A cleanroom robot keeps its servo drives in a steel side box, behind a service opening 290 mm wide and 190 mm high. We need 240 covers a year for these openings. From the opening's middle, M3 threads stand at x = -135, 0 and 135, y = ±102.5, on a flat wall 323 x 233 mm. An interlock plunger at (46.5, -88.5) must be pressed by the fitted cover. The drives stand behind x = 27 to 161, in one of the two boxes from x = -18, and y = ±84. A fan low down at x = -86 draws 9 m³/h, which must enter through the cover, pass the drives and leave the box 2 to 6 Pa below room pressure.

The cover only has to close, press a plunger and meter air, so a flat laser-cut sheet of 1.5 mm DC01 will do. It is powder-coated, with the screw seats left bare to earth it. At 314 x 220 mm it laps the opening by 12 mm at the ends and 15 mm above and below. Six 3.4 mm holes match the threads, and the plain sheet at (46.5, -88.5) presses the plunger.

The inlet is a row of thirteen slots, 30 x 4 mm, from x = 24 to 120 at y = 68. That is opposite the drives' upper ends and far from the fan, so the air crosses them on its way. The slots give 1,515 mm² of area: 0.0025 m³/s / 0.001515 m² = 1.65 m/s, which costs some 3 to 5 Pa. Corners are rounded to 15 mm.

The model, in build123d:

```python
"""Side cover."""

from build123d import *

def grid(firsts, seconds):
    return [(a, b) for a in firsts for b in seconds]


def both(half, middle=0):
    return (middle - half, middle + half)


CLEARANCE = {3: 3.4, 4: 4.5, 5: 5.5, 6: 6.6, 8: 9}
COUNTERBORE = {3: 6.5, 4: 8, 5: 9.5, 6: 11}
SHEET_T = 1.5
SIDE_COVER = (314, 220)
SIDE_SCREWS = grid((-135, 0, 135), both(102.5))
VENT, SIDE_VENTS = (30, 4), grid(range(24, 121, 8), [68])
HIGH = (Align.CENTER, Align.CENTER, Align.MAX)
CUT = Mode.SUBTRACT


def top(z, points=((0, 0),)):
    return [Pos(x, y, z) for x, y in points]


def drill(places, d, depth):
    with Locations(*places):
        Cylinder(d / 2, depth, align=HIGH, mode=CUT)


def clear(places, m, depth, sunk=0):
    """Clearance holes, counterbored so deep if sunk."""
    drill(places, CLEARANCE[m], depth)
    if sunk:
        drill(places, COUNTERBORE[m], sunk)


def rounded(width, height, radius, at=(0, 0), plane=Plane.XY):
    with BuildSketch(plane) as sketch:
        with Locations(at):
            RectangleRounded(width, height, radius)
    return sketch.sketch


def slots(points, length, width, angle=0, plane=Plane.XY):
    with BuildSketch(plane) as sketch:
        with Locations(*points):
            SlotOverall(length, width, rotation=angle)
    return sketch.sketch


with BuildPart() as cover:
    extrude(rounded(*SIDE_COVER, 15), SHEET_T)
    clear(top(SHEET_T, SIDE_SCREWS), 3, SHEET_T)
    extrude(slots(SIDE_VENTS, *VENT, 90), SHEET_T, mode=CUT)

result = cover.part
```
